A ventilated resistor guard hangs flat on a wall, and this part closes its rear. Measure from the wall plane, the centre line and the guard's mid-height (z = 0).

Requirements:
- Nothing may stand out behind the wall plane.
- It sits between two end plates whose inner faces are at z = ±127.5.
- Their side lips, and the tabs of a support, leave 88.6 mm between them.
- Six 3.2 mm rivets come through the sides, 13 from the wall, at z = ±122.5 and -44.5.
- The support's web crosses 21 from the wall, with a 1 mm inside bend radius at each tab.
- The guard's side air slots nearest the wall lie 7.75 to 18.25 from it, from z = -32 to 94. At least three quarters of their width must stay open. The next column starts at 19.75.
- The part carries no load of its own.

A shallow channel does this with two folds: the base closes the rear and the lips take the rivets. It is cut by laser from 1 mm galvanised sheet.

It is 88.2 wide outside, 0.2 mm a side less than the gap, and 254 long, which leaves 0.5 mm at each end. The lips are 19 deep. That puts 4.3 mm of metal between the rivet holes and the edge, yet stops 1 mm short of the support's bend and clear of the second column of air slots.

A lip of that depth would cover the first column, so each has a notch 9 deep and 144 long, from z = -34.5 to 109.5. The 10 mm that remains covers only 2.25 of the slots' 10.5 mm. The notch ends well clear of the rivet at z = -44.5.

CAD program (build123d, mm):

```python
"""Back panel."""

from build123d import *

T, BEND_R = 1, 1  # galvanised sheet, inside radius of its bends
WIDTH = 93
LENGTH = 257
BOTTOM = 24
MIDDLE = BOTTOM + LENGTH / 2
FIT = 0.2  # play a side between the nested channels; the rivets draw it shut
BACK_W = WIDTH - 4 * (T + FIT)
BACK_L = 254
BACK_LIP = 19
BACK_NOTCH = (9, 144)
BACK_NOTCH_Z = 190
RIVET_HOLE = 3.4
RIVET_IN = 6
SIDE_RIVET_Y = -13
SHELF_Z = 96
SUPPORT_RIVET_UP = 12
END_RIVET_ZS = [s * (LENGTH / 2 - RIVET_IN) for s in (-1, 1)]
SIDE_RIVET_ZS = END_RIVET_ZS + [SHELF_Z + SUPPORT_RIVET_UP - MIDDLE]


def folded(*corners, thickness=T):
    """Section of folded sheet, from the corners of its middle line; the inside radius grows with the thickness."""
    with BuildSketch() as section:
        with BuildLine():
            FilletPolyline(*corners, radius=(BEND_R / T + 0.5) * thickness)
        trace(line_width=thickness)
    return section.sketch


def channel(width, leg, way):
    """Section of a U, by its outside sizes, with its back on the sketch's x axis."""
    x = (width - T) / 2
    return folded((-x, way * leg), (-x, way * T / 2), (x, way * T / 2), (x, way * leg))


with BuildPart() as panel:
    with BuildSketch():
        add(channel(BACK_W, BACK_LIP, -1))
    extrude(amount=BACK_L / 2, both=True)
    with BuildSketch(Plane.YZ):
        with Locations([(SIDE_RIVET_Y, z) for z in SIDE_RIVET_ZS]):
            Circle(RIVET_HOLE / 2)
        with Locations((-BACK_LIP, BACK_NOTCH_Z - MIDDLE)):  # keeps the side slots open
            Rectangle(*BACK_NOTCH, align=(Align.MIN, Align.CENTER))
    extrude(amount=WIDTH, both=True, mode=Mode.SUBTRACT)

result = panel.part
```
